A small glider hangs under the fuselage of a competition aircraft, and this lowest deck carries its release latch. Sizes are in mm: x to port from the centre line, y aft from the wing's leading edge.
- Two bulkheads, at y 75 to 78 and 318 to 321, stand on the deck, each with a tab 20 wide and 3 deep on the centre line.
- Two gear frames, at y 179 to 182 and 197 to 200, reach down past the deck's edges at x ±45.1.
- Latch body below: screws of 2.9 mm at (0, 217) and (0, 236).
- Latch servo, hung from below, shaft at (-14.8, 288): body 13 wide, y 280.5 to 310.5; M2 screws at y 276.5 and 314.5.
- Two glider rests on the centre line, with stems 4 wide in x and 10 long in y, centred at y 145 and 308.
- Load: a 250 g glider in 4 g turns, about 10 N at the latch.
- Three a year, kept light.

The load is small: 10 N, 26 mm behind a gear frame in a 118 mm span, bends the deck by about 200 N mm. In 3 mm plywood 90 mm wide that is under 2 MPa. The thickness is therefore set by handling and by the 3 mm bulkhead tabs, which end flush with the underside.

I laser-cut it as a plain rectangle, 90 mm wide and 246 mm long, which fits between the gear frames' feet. The bulkhead tabs enter open notches at the two ends, so the deck can be offered up from below after the frames are standing.

The servo's window, its two 2.4 mm screw holes, the 3.2 mm latch holes and the oblong holes for the rests are cut in the same pass, so pin, servo and rests line up without measuring. The strip between the servo's window and the rear rest is only about 6 mm wide. It carries little, because the servo's screws lie beyond both ends of the window.

CAD program (CadQuery, mm):

```python
"""Floor."""

import math
import cadquery as cq

PLAY = 0.2
PLY = 3
MID_Y = 75
REAR_Y = 318
FLOOR_W = 90
FLOOR_TAB = 20
SERVO_BODY = (-22.5, 7.5)
SERVO_W = 13
SERVO_HOLES, ARM = (-26.5, 11.5), 16
SHORT_LINK = 26
STROKE = 12
SLIDER_EYE = 256
LATCH_SCREWS = [(0, 217), (0, 236)]
REST_YS = (145, 308)
REST_L = 10
REST_STEM = 4


def slot(x0, x1, y0, y1):
    """The cut-out for a tab of that size."""
    return (
        cq.Workplane("XY")
        .center((x0 + x1) / 2, (y0 + y1) / 2)
        .rect(x1 - x0 + PLAY, y1 - y0 + PLAY)
        .extrude(PLY)
    )


def circles(d, places):
    return cq.Workplane("XY").pushPoints(places).circle(d / 2).extrude(PLY)


LATCH_ARM = (math.sqrt(ARM ** 2 - (STROKE / 2) ** 2), -STROKE / 2)
LATCH_SERVO = (-LATCH_ARM[0], SLIDER_EYE + SHORT_LINK - LATCH_ARM[1])


def servo_window(x, y, angle):
    """The cut-out and two screw holes for a mini servo whose shaft is at x, y."""
    return (
        slot(*SERVO_BODY, -SERVO_W / 2, SERVO_W / 2)
        .union(circles(2.4, [(h, 0) for h in SERVO_HOLES]))
        .rotate((0, 0, 0), (0, 0, 1), angle)
        .translate((x, y, 0))
    )


floor = (
    cq.Workplane("XY", origin=(0, MID_Y, 0))
    .box(FLOOR_W, REAR_Y + PLY - MID_Y, PLY, centered=(True, False, False))
)
for y in (MID_Y, REAR_Y):
    floor = floor.cut(slot(-FLOOR_TAB / 2, FLOOR_TAB / 2, y, y + PLY))
for y in REST_YS:
    floor = floor.cut(slot(-REST_STEM / 2, REST_STEM / 2, y - REST_L / 2, y + REST_L / 2))
floor = floor.cut(circles(3.2, LATCH_SCREWS))
floor = floor.cut(servo_window(*LATCH_SERVO, -90))

result = floor
```
